Our drone's belly skin is only 0.5 mm thick, yet two equipment hatches and a battery door screw on there. I want one piece above the skin to carry them.

Take x forward from the masts and y from the centreline. The skin is flat up to x = 167 at y = ±156 and x = 218 at y = ±75. Ribs stand at y = ±156. The battery and its door fill the space ahead of x = 162 between y = ±75. Cross walls stand on your part at x = 33 to 35 and 160 to 162, and so do two keels beside the battery, at y = ±75 to 77 from x = 162 forward.

Equipment must pass within x = 51 to 148, y = ±122 (its corners rounded by 3 mm), and within x = -78 to 17, y = ±119. M3 screws come from below at (43, ±88), (155, ±88), (99, ±129), (43, 26), (155, 26); (-86, ±88), (25, ±88), (-30.5, ±129); and (198, ±87). A landing puts about 70 N on the front hatch, 90 on the rear one and 100 on the door, there at x = 210. 40 a year.

The part is a flat frame that spreads screw loads into a thin skin and the ribs. I use 2 mm plywood, laser cut and bonded to the skin wherever the hatches leave any.

Two openings let the equipment through: 100 × 246 mm at the front and 99 × 246 mm at the rear, with 6 mm corners. What remains is 33 mm wide along the ribs and 30 mm between the openings, where the first cross wall stands. The second stands on the 13 mm strip at the front.

Two arms run forward beside the battery, out to where the skin begins to curve. They carry the door's screws.

Plywood this thin holds no thread, so all sixteen screw positions are 4 mm holes for tee nuts pressed in from above. The rear hatch's 90 N is 15 N on each of its six screws on average. The 24 mm strip at the rear bears no wall and gives, so the others take more: up to about 45 N on each of the two at the sides.

The door's load hangs 12 mm ahead of its two screws, and its rear edge pries against the arms at x = 162. The screws therefore take 100 × 48 / 36 = 133 N, or 67 N each. The keels stand 10 mm inboard of them and lead this into the frame.

The part in CadQuery (millimetres):

```python
"""Floor."""

import math
import cadquery as cq

SIDES = (1, -1)
NOSE_X, LEAD_SWEEP = 325, 32
BLEND = 60
TIP_Y = 745
CHIN = 60
PLY = 2
BAYS = [(158, 318, -190, -160, -11, 185), (331, 491, -232, -184, -11, 185), (503, TIP_Y, -270, -240, -9, 150)]
NOSE_BULKHEAD_X = 160
KEEL_Y = 75
HATCH_LIP = 12
PAYLOAD_BAY, ENGINE_BAY, BAY_HALF = (49, 149), (-80, 19), 123
TEE_D = 4
DOOR_X = (NOSE_BULKHEAD_X + PLY, 258.5)
DOOR_SCREWS = [(198, s * 87) for s in SIDES]
CAMERA_AT = (128, 26)
CAMERA_LIP_SCREWS = [(x, CAMERA_AT[1]) for x in (PAYLOAD_BAY[0] - HATCH_LIP / 2, PAYLOAD_BAY[1] + HATCH_LIP / 2)]  # they hold the hatch in line with the payload


def tan(degrees):
    return math.tan(math.radians(degrees))


def station(y):
    """Distance from the centre line, rounded where the two halves blend."""
    return abs(y) if abs(y) >= BLEND else (BLEND + y * y / BLEND) / 2


def lead(y):
    return NOSE_X - tan(LEAD_SWEEP) * station(y)


def bay_opening(bay):
    """A centre hatch's opening, with rounded corners."""
    return (
        cq.Workplane("XY")
        .center(sum(bay) / 2, 0)
        .rect(bay[1] - bay[0], 2 * BAY_HALF)
        .extrude(PLY)
        .edges("|Z")
        .fillet(6)
    )


def bay_screws(bay):
    ends = [(x, s * (BAY_HALF - 35)) for x in (bay[0] - HATCH_LIP / 2, bay[1] + HATCH_LIP / 2) for s in SIDES]
    return ends + [(sum(bay) / 2, s * (BAY_HALF + HATCH_LIP / 2)) for s in SIDES]


ROOT_RIB_Y = BAYS[0][0] - PLY


def floor_edge(y):
    return lead(y) - CHIN - 1


half = [(ENGINE_BAY[0] - 2 * HATCH_LIP, ROOT_RIB_Y), (floor_edge(ROOT_RIB_Y), ROOT_RIB_Y), (floor_edge(KEEL_Y), KEEL_Y), (DOOR_X[0], KEEL_Y)]
holes = bay_screws(PAYLOAD_BAY) + bay_screws(ENGINE_BAY) + DOOR_SCREWS + CAMERA_LIP_SCREWS

result = (
    cq.Workplane("XY")
    .polyline(half + [(x, -y) for x, y in half[::-1]])
    .close()
    .extrude(PLY)
    .cut(bay_opening(PAYLOAD_BAY))
    .cut(bay_opening(ENGINE_BAY))
    .faces(">Z")
    .workplane(origin=(0, 0, PLY))
    .pushPoints(holes)
    .hole(TEE_D)
)
```
